In each pole of a motor overload relay, this part connects the motor wire's clamp screw to the foot of a heated bimetal strip. Datum: screw axis at the case's seat; x right, y inward, z up (mm).

- 36 A; M5 × 0.8 screw at 2.5 N m; wire pull 90 N towards -y.
- Case groove, entered from +y: 14.3 wide, 1.5 high, y -4.2 to 8.9. Front shoulders leave 12.6 open; about 11 is free underneath.
- Strip: left face at x -2.5, y 16.8 to 24.8, lower end at z -32.5. Use at most its lowest 8 mm.
- Case slot below the strip: 1.4 wide about x -3.25, z -36.7 to -33.5, same y.
- Way down: between a wall at y 8.9 and heater turns at y 12.7, which start at z -23.4.
- A cover rib at y 12.15, x 3.9 to 6.4, z -8.5 to -2.5 backs the part against a pushed wire.
- 300,000 a year.

One piece has to clamp a wire, carry 36 A and locate the strip. At 300,000 a year I stamp and bend it from 1.5 mm brass C260, then silver it for contact and brazing.

A collar drawn 1.3 mm down gives 2.8 mm of thread. At 2.5 N m the screw pulls about 2500 N, or 75 MPa in thread shear. The head's wings are 14.4 mm wide, a 0.1 mm press in the groove, with saw teeth that resist backing out. They meet the front shoulders on 2 × 0.88 × 1.5 mm, so the wire's pull gives 34 MPa.

The strap is 5.5 × 1.5 mm (4.4 A/mm²) and drops between wall and heater, with the cover's rib behind its right edge. Its foot turns left 2.1 mm below the heater, then back into a flange that gives the strip 7 mm of brazing height. A tab below the flange presses into the case slot, so the strip's root is held directly.

The part in FreeCAD (millimetres):

```python
"""Main terminal. The brief's datum, the screw axis at the case's seat, lies at (0, 11.7, 44.5) here; the axes run the same way."""

import FreeCAD as App
import Part
from FreeCAD import Vector

SEAT_Y = (6, 7.5)
WALL_Y = (18.8, 20.6)
MAIN_T, MAIN_Y, MAIN_Z, MAIN_WING = 1.5, 11.7, 44.5, 7.2
MAIN_FRONT = 5.7
MAIN_W = 11
MAIN_COLLAR = 1.3
MAIN_THREAD = 5
STRAP_X, STRAP_Y, STRAP_FOOT = (-0.2, 5.3), 23, (12, 19)
STRIP_T = 1.2
STRIP_W = 8
STRIP_X = -1.9
STRIP_Y = 32.5
FLANGE_X, TAB_Y, TAB_Z = STRIP_X - (STRIP_T + MAIN_T) / 2, (STRIP_Y - STRIP_W / 2, STRIP_Y + STRIP_W / 2), (8, 11)  # the tab that holds the strip's root in the case


def both_sides(*half):
    """The points of a symmetric outline, from those of its right half."""
    return *half, *((-u, v) for u, v in reversed(half))


def band(path, t, radius):
    """The edge view of strip t thick, bent along a centre line with that inside radius."""
    start, corner, end = path
    u, v = (start - corner).normalize(), (end - corner).normalize()
    centre = corner + (u + v) * (radius + t / 2)
    middle = (u + v).normalize()
    outer = radius + t
    a, b = start + v * (t / 2), centre - v * radius
    c, d = end + u * (t / 2), end - u * (t / 2)
    e, f = centre - u * outer, start - v * (t / 2)
    inner_end, outer_end = centre - u * radius, centre - v * outer
    edges = [
        Part.LineSegment(a, b),
        Part.Arc(b, centre - middle * radius, inner_end),
        Part.LineSegment(inner_end, c),
        Part.LineSegment(c, d),
        Part.LineSegment(d, e),
        Part.Arc(e, centre - middle * outer, outer_end),
        Part.LineSegment(outer_end, f),
        Part.LineSegment(f, a),
    ]
    return Part.Face(Part.Wire([edge.toShape() for edge in edges]))


def barb(half, y):
    """A saw tooth in a terminal's edge, which lets it in from the rear and bites against its return."""
    return (half, y), (half - 0.4, y), (half, y + 2)


MAIN_HEAD = both_sides((MAIN_W / 2, MAIN_FRONT), (MAIN_W / 2, SEAT_Y[1]), (MAIN_WING, SEAT_Y[1]), *barb(MAIN_WING, 10.5), *barb(MAIN_WING, 15.5), (MAIN_WING, WALL_Y[1] - 0.3))
STRAP_PATH = [
    Vector(STRAP_X[0], MAIN_Y + 6, MAIN_Z + MAIN_T / 2),
    Vector(STRAP_X[0], STRAP_Y, MAIN_Z + MAIN_T / 2),
    Vector(STRAP_X[0], STRAP_Y, STRAP_FOOT[0]),
]
FOOT_PATH = [
    Vector(STRAP_X[1], STRAP_Y, STRAP_FOOT[0]),
    Vector(FLANGE_X, STRAP_Y, STRAP_FOOT[0]),
    Vector(FLANGE_X, TAB_Y[1], STRAP_FOOT[0]),
]

outline = [Vector(x, y, MAIN_Z) for x, y in MAIN_HEAD]
head = Part.Face(Part.makePolygon(outline + outline[:1])).extrude(Vector(0, 0, MAIN_T))
strap = band(STRAP_PATH, MAIN_T, MAIN_T).extrude(Vector(STRAP_X[1] - STRAP_X[0], 0, 0))
foot = band(FOOT_PATH, MAIN_T, MAIN_T).extrude(Vector(0, 0, STRAP_FOOT[1] - STRAP_FOOT[0]))
tab = Part.makeBox(MAIN_T, STRIP_W, STRAP_FOOT[0] - TAB_Z[0], Vector(FLANGE_X - MAIN_T / 2, TAB_Y[0], TAB_Z[0]))

# a collar drawn down from the underside of the sheet, and tapped
collar = Part.makeCylinder((MAIN_THREAD + MAIN_T) / 2, MAIN_COLLAR, Vector(0, MAIN_Y, MAIN_Z - MAIN_COLLAR))
bore = Part.makeCylinder(MAIN_THREAD / 2, 4 * MAIN_T, Vector(0, MAIN_Y, MAIN_Z - 2 * MAIN_T))

result = head.multiFuse([strap, foot, tab, collar]).cut(bore).removeSplitter()
Part.show(result)
```
